Where the left arm leaves a robot's body, a raised collar surrounds the turning shoulder disc. You are to design its rear half, which is bonded to the back shell. That shell comes off rearward with the arm in place, and parts from the front one at y 0 with a 0.3 mm gap.

Datum: the shoulder axis, with x from the robot's middle. The body's surface is at x 158 on the axis and falls away to about 138 at 66 mm behind it. The disc is 100 across and fills x 166 to 182. Inside it, a bracket whose corners sweep a 28.2 mm radius turns from x 160 outward.

The collar should hide the disc's edge and leave no gap that takes a finger. It carries no load but is touched and wiped. 100 a year, no tooling.

The underside must follow a curved body and the collar carries nothing, so I print it in PA12 and fill and paint it; that needs no tool.

It is half of a ring 132 mm across, with its face at x 170. A recess of 103 mm, with its floor at 164, takes the disc's edge: 1.5 mm of gap round it and 2 mm behind, too little for a finger. The bore is 66 mm, which leaves nearly 5 mm round the bracket's corners. The cut plane stands 0.15 mm behind the axis, half of the parting gap, so the half ring leaves with the back shell and passes the arm.

At the rear the collar is over 30 mm deep, a needless lump of nylon. I hollow it from the body's side and leave 2.5 mm at the outer wall and behind the recess, plus a broad inner land for the bond. The outer edge is rounded 4 mm and the recess's rim bevelled 3 mm, for hands and wiping cloths.

CAD program (CadQuery, mm):

```python
"""Left rear ring. z is measured from the floor, so the shoulder axis lies along x at y 0, z 1182; +y is behind it."""

import math
import cadquery as cq

BODY = ((164, 253, -257, 195, -58, 2.65, 2.1), (186, 251, -254, 192, -57, 2.65, 2.1), (240, 241, -243, 182, -52, 2.65, 2.1),
        (300, 225, -224, 169, -44, 2.65, 2.1), (370, 199, -202, 152, -36, 2.7, 2.1), (450, 166, -179, 131, -36, 2.7, 2.1),
        (510, 148, -162, 113, -36, 2.75, 2.1), (580, 133, -146, 97, -36, 2.8, 2.1), (660, 120, -138, 86, -35, 2.8, 2.1),
        (760, 115, -137, 82, -32, 2.85, 2.1), (860, 121, -138, 86, -20, 3, 2.1), (960, 132, -146, 97, -3, 3.1, 2.2),
        (1000, 137, -150, 102, 0, 3.1, 2.2), (1050, 144, -156, 108, 0, 3.1, 2.2), (1140, 156, -161, 119, 0, 2.9, 2.3),
        (1195, 158, -147, 117, 0, 2.7, 2.3), (1230, 153, -118, 108, 0, 2.5, 2.3), (1252, 141, -88, 97, 0, 2.3, 2.3),
        (1267, 118, -66, 85, 0, 2.1, 2.2), (1279, 84, -48, 71, 0, 2, 2.1), (1290, 57, -32, 56, 0, 2, 2), (1304, 32, -16, 36, 0, 2, 2))
SEAM = 0.3
SHOULDER_Z = 1182
RING_R = 66
RING_FACE = 170
RING_BEVEL = 3
DISC_R = 50


def block(x0, x1, y0, y1, z0, z1):
    return (cq.Workplane("XY")
            .box(abs(x1 - x0), abs(y1 - y0), abs(z1 - z0), centered=False)
            .translate((min(x0, x1), min(y0, y1), min(z0, z1))))


def rod(d, start, end):
    """A cylinder along the shoulder axis, from x start to x end."""
    return cq.Workplane("YZ", origin=(start, 0, SHOULDER_Z)).circle(d / 2).extrude(end - start)


def fine_rows(rows, count=600):
    """Rows at even steps, on curves that pass through the given ones and never overshoot them."""
    steps = [math.hypot(b[0] - a[0], max(abs(v - u) for u, v in zip(a[1:4], b[1:4]))) for a, b in zip(rows, rows[1:])]
    rates = [[(v - u) / h for u, v in zip(a, b)] for a, b, h in zip(rows, rows[1:], steps)]
    slopes = [rates[0], *([2 * p * q / (p + q) if p * q > 0 else 0 for p, q in zip(a, b)] for a, b in zip(rates, rates[1:])), rates[-1]]
    out = []
    for i in range(count):
        s, k = i * sum(steps) / (count - 1), 0
        while k < len(steps) - 1 and s > steps[k]:
            s, k = s - steps[k], k + 1
        t, h = s / steps[k], steps[k]
        out.append(tuple((1 + 2 * t) * (1 - t) ** 2 * a + t * (1 - t) ** 2 * h * p + t * t * (3 - 2 * t) * b + t * t * (t - 1) * h * q
                         for a, b, p, q in zip(rows[k], rows[k + 1], slopes[k], slopes[k + 1])))
    return out


def row_at(fine, z):
    k, last = 1, len(fine) - 1
    while k < last:
        middle = (k + last) // 2
        if fine[middle][0] < z:
            k = middle + 1
        else:
            last = middle
    a, b = fine[k - 1], fine[k]
    return tuple(u + (v - u) * (z - a[0]) / (b[0] - a[0]) for u, v in zip(a, b))


def rim_point(row, turn):
    """The point of a section in the direction turn (radians; 0 is the back, a quarter turn the right side)."""
    z, half, front, back, widest, n_front, n_back = row
    across, along = -math.sin(turn), math.cos(turn)
    n, reach = (n_back, back - widest) if along > 0 else (n_front, widest - front)
    size = (abs(across) ** n + abs(along) ** n) ** (-1 / n)
    return cq.Vector(half * across * size, widest + reach * along * size, z)


def skin_point(fine, z, turn, depth):
    """The point at height z that lies depth under the skin."""
    at = z
    for _ in range(6):
        row = row_at(fine, at)
        point = rim_point(row, turn)
        along = rim_point(row, turn + 0.01) - rim_point(row, turn - 0.01)
        normal = along.cross(rim_point(row_at(fine, at + 0.5), turn) - rim_point(row_at(fine, at - 0.5), turn)).normalized()
        at = z + depth * normal.z
    point = point - normal * depth
    return cq.Vector(point.x, point.y, z)


def heights(fine, depth, z0, count):
    """Heights of the sections of a loft, closer where the skin lies flatter; a closed end moves in by depth."""
    fine = [r for r in fine if r[0] >= z0 - 1e-6]
    picks = [round(k * (len(fine) - 1) / (count - 1)) for k in range(count)]
    pairs = [(fine[max(k - 4, 0)], fine[min(k + 4, len(fine) - 1)]) for k in picks]
    leans = [math.atan2(((a[1] - b[1]) * 2 + (a[3] - a[2]) - (b[3] - b[2])) / 4, b[0] - a[0]) for a, b in pairs]
    return [fine[k][0] - depth * math.sin(lean) for k, lean in zip(picks, leans)]


def section(fine, z, depth, count=32):
    """A closed curve depth under the skin."""
    points = [skin_point(fine, z, (k + 0.5) * math.tau / count, depth) for k in range(count)]
    return cq.Wire.assembleEdges([cq.Edge.makeSpline(points, periodic=True, parameters=list(range(count + 1)))])


def skin(rows, depth, z0, count):
    """The solid inside the surface that lies depth under the skin of rows."""
    fine = fine_rows(rows)
    return cq.Workplane(obj=cq.Solid.makeLoft([section(fine, z, depth) for z in heights(fine, depth, z0, count)]))


def ring(d, width, start, end):
    return rod(d + width, start, end).cut(rod(d - width, start - 1, end + 1))


UPPER = dict(z0=555, count=48)


def shoulder_ring(way):
    """The front (way -1) or the rear half of the left ring. It parts where chest and back do, so that they come off with the arms on"""
    return (
        rod(2 * RING_R, 120, RING_FACE)
        .faces(">X").edges().fillet(4)
        .cut(rod(66, 100, 200))
        .cut(rod(2 * DISC_R + 3, RING_FACE - 6, 200))
        .faces(">X").edges(cq.selectors.RadiusNthSelector(0)).chamfer(RING_BEVEL)
        .cut(ring(2 * RING_R - 21, 16, 100, RING_FACE - 8.5))
        .cut(skin(BODY, -0.05, **UPPER))
        .intersect(block(100, 200, way * SEAM / 2, way * 100, 1000, 1300))
    )


result = shoulder_ring(1)
```
